Where the lead leaves a waterproof servo, something must seal it, hold it against a pull and spare it a sharp bend. Please design that piece, for 1,500 servos a year.

The datum is the centre of the port in the flat outer face of the end wall. The port is 5.4 mm wide and 2.2 high, with 0.8 mm corners. A cooling groove 0.35 mm deep runs across the outer face, from 1.1 to 2.3 mm above the centre. The wall is 1.7 mm thick at the middle. Its inner face is hollow, with a radius of 6.05 mm about an upright axis 7.75 mm inside the outer face.

The lead has three cores of 1.4 mm side by side, touching, joined by webs 0.5 mm thick. It is threaded in afterwards, wet with sealant.

Inside, nothing may reach lower than 1.3 mm below the centre, where a case joint begins, or be wider than 8.2 mm. The piece is pushed in from the inside. Expect mud and -15 to +70 °C.

It has to squeeze through a port smaller than its own outer end and then seal there, so it is moulded in NBR rubber.

The neck is 0.12 mm larger than the port on every side. The passage copies the lead, with each core's radius 0.05 mm under size, so it grips all three.

Inside, a lip 1.2 mm thick follows the hollow wall and takes a pull on the lead. It laps the port by 1.2 mm above and at both sides. Below it ends level with the neck, 1.22 mm under the centre, because the case joint is there. Its width is 7.8 mm.

Outside, a flange of 6.5 x 3.8 mm covers the port's edge at the sides and below. Above, it hangs over the cooling groove, where mud can get behind it, so the neck alone seals there. A boot follows, tapering from 6.1 x 3.4 to 5 x 2.3 mm over 1.6 mm. The taper eases the lead's bend and leads the grommet into the port.

CAD program (CadQuery, mm):

```python
"""Grommet. Boot and flange outside, a neck that fills the port, a lip inside.

The port's centre in the outer face lies at X -14.75, Y 0, Z 4.4; +X points into the case and Z up.
"""

import cadquery as cq

LENGTH = 29.5
X_OUT = -7  # upright axis of the hollow wall
ROOM_R, ROOM_X = 6.05, 7  # round-ended
Z_LEDGE = 13.9
WIRE_D, LEAD_WEB, LEAD_GRIP, Z_LEAD = 1.4, 0.5, 0.05, 4.4
FLANGE_W, FLANGE_H, FLANGE_T = 6.5, 3.8, 1.2
BOOT_W, BOOT_H, BOOT_TIP_W, BOOT_TIP_H, BOOT_LENGTH = 6.1, 3.4, 5, 2.3, 1.6
PORT_W, PORT_H, PORT_CORNER, GROMMET_SQUEEZE = 5.4, 2.2, 0.8, 0.12  # a closed port above the joint's ring; the squeeze is a side
LIP_T = 1.2
LIP_OVER = 1.2
LIP_W = PORT_W + 2 * LIP_OVER


def wall(x=-LENGTH / 2):
    """Upright workplane across the lead, centred on it."""
    return cq.Workplane("YZ", origin=(x, 0, Z_LEAD))


def rounded(width, height, radius):
    return cq.Sketch().rect(width, height).vertices().fillet(radius)


def room():
    """The round-ended room inside the case; its end is the hollow wall."""
    return cq.Workplane("XY").slot2D(2 * (ROOM_X + ROOM_R), 2 * ROOM_R).extrude(Z_LEDGE)


def port_sketch(more=0):
    """The lead's port through the end wall, grown all round."""
    return rounded(PORT_W + 2 * more, PORT_H + 2 * more, PORT_CORNER + more)


def lead(grip=0):
    """The three cores and the webs between them; grip comes off each core's radius."""
    start = wall(-LENGTH * 3 / 4)
    webs = start.rect(2 * WIRE_D, LEAD_WEB).extrude(LENGTH / 2)
    cores = start.rarray(WIRE_D, 1, 3, 1).circle(WIRE_D / 2 - grip).extrude(LENGTH / 2)
    return webs.union(cores)


neck = wall().placeSketch(port_sketch(GROMMET_SQUEEZE)).extrude(X_OUT + LENGTH / 2).cut(room())

z_lip = Z_LEAD - PORT_H / 2 - GROMMET_SQUEEZE
lip_height = GROMMET_SQUEEZE + PORT_H + LIP_OVER
lip = (
    cq.Workplane("XY", origin=(X_OUT, 0, z_lip))
    .circle(ROOM_R)
    .circle(ROOM_R - LIP_T)
    .extrude(lip_height)
    .intersect(
        cq.Workplane("XY", origin=(X_OUT - LENGTH / 2, 0, z_lip))
        .box(LENGTH / 2, LIP_W, lip_height, centered=(False, True, False))
    )
)

flange = wall().placeSketch(rounded(FLANGE_W, FLANGE_H, 0.4)).extrude(-FLANGE_T)

boot = (
    wall(-LENGTH / 2 - FLANGE_T)
    .placeSketch(
        rounded(BOOT_W, BOOT_H, 0.4),
        rounded(BOOT_TIP_W, BOOT_TIP_H, 0.4).moved(cq.Location(cq.Vector(0, 0, -BOOT_LENGTH))),
    )
    .loft()
)

grommet = neck.union(lip).union(flange).union(boot).cut(lead(LEAD_GRIP))

result = grommet
```
